On a round board turning at 8 rpm, clockwise seen from above, mince creeps outward to a fixed ring wall, out of the cleavers' reach. This part steers it back in.

It is clamped flat against the inside of the wall, 246.5 mm from the board's axis, by an M8 rod and nut; the rod points at the axis, 14 mm above the board. It must not touch the board. It should reach in to about 120 mm from the axis and leave the middle free, since the operator turns the meat there by hand. The mince heaps up to 50 mm at the wall and lies thin further in. The cleavers strike elsewhere.

Allow 50 N of drag at half its reach. Washed hot daily. 200 a year.

One bent sheet does it: a tab for the rod and a blade that ploughs. It is 304, 3 mm thick, laser-cut, rounded along its edges and folded once.

The tab is 30 mm wide with an 8.5 mm hole. The plough leaves it at the end that meets the mince first. The fold is 118 degrees, so the plough leans 28 degrees off the rod's line, with its tip downstream. Mince that runs against it slides inward instead of piling up. At 150 mm long it ends about 118 mm from the axis.

It is 52 mm high at the wall, for the heap. The top edge runs level for 55 mm, then curves down to 4 mm at the tip. The lower edge is 13.5 mm under the hole and clears the board by 0.5 mm. The rod has 0.25 mm of play each way in this hole and as much in the wall's, which together can use up that gap. So a 0.5 mm strip is laid under the whole lower edge while the nut is tightened, then drawn out.

At the fold, 50 N x 75 mm on a 52 x 3 mm section gives 48 MPa.

The laser leaves the edges sharp, and the operator's hand works right beside the tip. So the drawing calls for all outer edges to be rounded to 0.5 mm, the tip's corners too, which is done on the flat blank before it is folded.

The part in FreeCAD (millimetres):

```python
"""Long scraper.

The origin is the middle of the tab's hole, on the face against the wall; +Y is up and +Z points at the board's axis.
The stay is the M8 rod.
All outer edges are rounded to 0.5 on the flat blank; the rounding isn't drawn.
"""

import math

import FreeCAD as App
import Part
from FreeCAD import Vector

STAY_H = 14
STAY_HOLE = 8.5
SCRAPER_T, SCRAPER_H, SCRAPER_TIP_H, SCRAPER_GAP = 3, 52, 4, 0.5
SCRAPER_BEND_R, SCRAPER_TAB = 3, 15      # the tab reaches this far to each side of its hole
LONG_SCRAPER = (150, 95, 118, -1)


def beyond_bend(start, angle, radius, thickness):
    """Where a flange lies that folds up toward -X from x = start: its origin is the end of the bend."""
    return App.Placement(Vector(start, 0, 0), App.Rotation(Vector(0, 1, 0), angle), Vector(0, 0, radius + thickness))


def bend_section(start, low, high, thickness):
    return Part.Face(Part.makePolygon([
        Vector(start, low, 0),
        Vector(start, low, thickness),
        Vector(start, high, thickness),
        Vector(start, high, 0),
        Vector(start, low, 0),
    ]))


def scraper_span(way):
    """The lower and the upper edge, from the stay; a scraper's +Y points down if way is 1, and up if it is -1."""
    foot = way * (STAY_H - SCRAPER_GAP)
    return foot, foot - way * SCRAPER_H


def scraper_tab(way):
    tab = Part.makeBox(2 * SCRAPER_TAB, SCRAPER_H, SCRAPER_T, Vector(-SCRAPER_TAB, min(scraper_span(way)), 0))
    corners = [e for e in tab.Edges
               if abs(e.CenterOfMass.x - SCRAPER_TAB) < 0.01 and abs(e.CenterOfMass.z - SCRAPER_T / 2) < 0.01]
    tab = tab.makeFillet(2, corners)
    return tab.cut(Part.makeCylinder(STAY_HOLE / 2, SCRAPER_T))


def scraper_plough(length, curve, way):
    foot, top = scraper_span(way)
    shoulder, tip = Vector(curve - length, top, 0), Vector(-length, foot - way * SCRAPER_TIP_H, 0)
    outline = Part.makePolygon([shoulder, Vector(0, top, 0), Vector(0, foot, 0), Vector(-length, foot, 0), tip])

    # the arc leaves the shoulder along -X
    drop = top - tip.y
    radius = (curve ** 2 + drop ** 2) / (2 * drop)
    half = math.atan2(drop, curve)
    middle = shoulder - Vector(radius * math.sin(half), radius * (1 - math.cos(half)), 0)
    arc = Part.Arc(tip, middle, shoulder).toShape()

    return Part.Face(Part.Wire(outline.Edges + [arc])).extrude(Vector(0, 0, SCRAPER_T))


def scraper(length, curve, angle, way):
    """A plough that steers the mince in from the ring, on a tab that the stay clamps."""
    tab = scraper_tab(way)
    section = bend_section(-SCRAPER_TAB, *sorted(scraper_span(way)), SCRAPER_T)
    bend = section.revolve(Vector(-SCRAPER_TAB, 0, SCRAPER_BEND_R + SCRAPER_T), Vector(0, 1, 0), angle)
    place = beyond_bend(-SCRAPER_TAB, angle, SCRAPER_BEND_R, SCRAPER_T)
    plough = scraper_plough(length, curve, way).transformed(place.toMatrix())
    return tab.multiFuse([bend, plough]).removeSplitter()


result = scraper(*LONG_SCRAPER)
Part.show(result)
```
